This bracket carries the pedal shaft of a floor brake under the cast base of a surgical stand. The datum is the shaft axis at the bracket's front end. The casting's flat pad lies 18 mm above the axis, is 93 mm wide and has M8 threads 14 and 56 mm back, 23 mm to each side. The 22 mm shaft runs in two bushes of 25 mm outside diameter and 20 mm length, and its stop pin turns from 70.3 mm back. Two M16 spring plungers, 33 mm long, face each other across the shaft at 35 mm; their bodies begin 11.8 mm from the axis. The crank pushes up with 1,200 N, 30 mm in front of the datum. Thirty are needed a year.

The bracket has to guide an overhung shaft and give two plungers enough thread. I mill it from a block of 6061-T6, 70 × 90 × 36 mm.

The length puts the bushes' centres 50 mm apart. The front one then takes 1,200 × 90 / 50 = 2,160 N, or 4.9 MPa on 22 × 20 mm. The stop pin allows no more length. The 90 mm width just buries both plungers, which end 44.8 mm from the axis.

One 25 mm bore runs right through, so both bushes line up. The plunger hole crosses it in the 30 mm between them. The bore is reamed after that hole, which removes the burr.

Four M8 screws pass up through the full height. The crank force presses the bracket against the pad but tips it about its front edge, so the rear pair holds 1,200 × 30 / 56 = 640 N.

The model, in CadQuery:

```python
"""Floor brake bracket."""

import cadquery as cq

LEAD = 0.5  # lead-in chamfer on shafts and bores
CLEARANCE = {3: 3.4, 4: 4.5, 5: 5.5, 6: 6.6, 8: 9, 10: 11, 12: 13.5}
BRACKET_L, BRACKET_W, BRACKET_H, PEDAL_BUSH = 70, 90, 36, (25, 20)
PLUNGER_D = 16

bracket = (
    cq.Workplane("XY")
    .box(BRACKET_L, BRACKET_W, BRACKET_H, centered=(False, True, True))
    .edges("|Z")
    .fillet(4)
)

# A bore with its lead-in.
bracket = (
    bracket.faces(">X")
    .workplane(origin=(BRACKET_L, 0, 0))
    .hole(PEDAL_BUSH[0])
    .faces("<X or >X")
    .edges("%CIRCLE")
    .chamfer(LEAD)
)

bracket = (
    bracket.faces("<Y")
    .workplane(origin=(BRACKET_L / 2, 0, 0))
    .hole(PLUNGER_D)
)

# Clearance holes
bracket = (
    bracket.faces("<Z")
    .workplane(origin=(BRACKET_L / 2, 0, 0))
    .rarray(BRACKET_L - 2 * 14, 2 * 23, 2, 2)
    .hole(CLEARANCE[8])
)

result = bracket
```
